This bracket joins a ball screw's nut to the carriage that the screw moves, and also ends the carriage's stroke. All distances are from the screw's axis; "front" is the side of the fixed plate.

- Nut: body 28 in diameter and 30 long, flange 48 with four M5 clearance holes on a 38 circle.
- Carriage: a machined edge 20 wide, square to the screw, from 0 to 20 behind the axis. It reaches up to 32 below the axis and has M8 threads 42 and 82 below.
- Two buffers, 22 in diameter, are centred 35 below the axis and stand from 12 to 30 in front of it. The gap between them is 250; the stroke must be 230.
- Proximity switches, 18 above the axis, end 25.5 in front of it and sense metal at 3.
- The folding cover of a guide rail runs past the front, from 47 to 103 below the axis, and comes to 4 in front of it. At the back, a tilting yoke swings past 35 behind the axis.
- Working thrust 1.8 kN; 5.4 kN against a buffer.
- Quantity: 40 a year.

The gap between the buffers less the stroke fixes the thickness along the screw: 250 - 230 = 20. I cut the outline by laser from 20 mm ground 6061-T6 plate. Its faces are then already flat and parallel for the nut and the carriage, and only the 28 bore and the holes need the mill.

In front, the upper part reaches 24 from the axis. That overlaps each buffer by 12 and passes the switches at 1.5. From 44 under the axis downward, the front is cut back flush with the carriage's edge. The foot runs to 94 below, 12 past the lower screw.

A buffer hit is the worst load: 5,400 N × 35 = 189,000 N mm. The weakest section lies beside the upper M8 hole, just under the step, about 24 net by 20, or 1,620 mm³. That gives about 117 MPa in bending. The buffer also pushes about 18 in front of the axis, which adds about 46 MPa in twist. Together they come to about 140, under the alloy's yield of about 240.

The nut's screws go into M5 threads through the full 20.

The model, in OpenSCAD:

```openscad
// Nut bracket. Its chin meets the two buffers.
//
// From the screw's axis, x is up and y to the front; z runs along the screw, from the carriage's edge to the nut's flange.
// The heights whose names end in _Z count from 210 below the axis.

$fn = 96;
eps = 0.01;

function grid_of(x, ys) = [for (s = [-1, 1], y = ys) [s * x, y]];

function bolt_square(pcd) =
    let (half = pcd / 2 / sqrt(2))
    grid_of(half, [-half, half]);

CLEAR_8 = 9;
LEAD_IN = 0.5;
CROSS_BUFFER_Z = 175;
CARRIAGE_T = 20;
NUT_D = 28;
NUT_HOLES = bolt_square(38);
CROSS_SCREW_Z = 210;
NUT_BRACKET_Z = [128, 168];
BRACKET_T = 20;

function unit(v) = v / norm(v);

// The arc of radius r that rounds corner p between its neighbours a and b.
function rounded(a, p, b, r) =
    let (
        u = unit(a - p),
        v = unit(b - p),
        half = acos(u * v) / 2,
        middle = p + unit(u + v) * r / sin(half),
        first = p + u * r / tan(half) - middle,
        start = atan2(first.y, first.x),
        sweep = sign(cross(v, u)) * (180 - 2 * half),
        n = max(1, round($fn * abs(sweep) / 360))
    )
    [for (i = [0 : n]) middle + r * [cos(start + sweep * i / n), sin(start + sweep * i / n)]];

// A closed sketch through corners [x, y, r], counterclockwise; r rounds the corner.
module outline(corners) {
    n = len(corners);
    points = [for (c = corners) [c.x, c.y]];
    polygon([
        for (k = [0 : n - 1])
            each rounded(points[(k + n - 1) % n], points[k], points[(k + 1) % n], corners[k][2])
    ]);
}

module holes(spots, d) {
    for (at = spots)
        translate([at.x, at.y, -eps])
            cylinder(d = d, h = BRACKET_T + 2 * eps);
}

// A bore with a lead-in.
module seat(at, d) {
    holes([at], d);
    translate([at.x, at.y, BRACKET_T - LEAD_IN])
        cylinder(r1 = d / 2, r2 = d / 2 + LEAD_IN + eps, h = LEAD_IN + eps);
}

NUT_BRACKET_HOLES = [for (z = NUT_BRACKET_Z) [z - CROSS_SCREW_Z, -CARRIAGE_T / 2]];

foot = NUT_BRACKET_HOLES[0].x - 12;
chin = CROSS_BUFFER_Z - CROSS_SCREW_Z - 9;

difference() {
    linear_extrude(BRACKET_T)
        outline([[foot, -31, 3], [26, -31, 6], [26, 24, 3], [chin, 24, 3], [chin, 0, 3], [foot, 0, 3]]);
    seat([0, 0], NUT_D);
    holes(NUT_HOLES, 5);
    holes(NUT_BRACKET_HOLES, CLEAR_8);
}
```
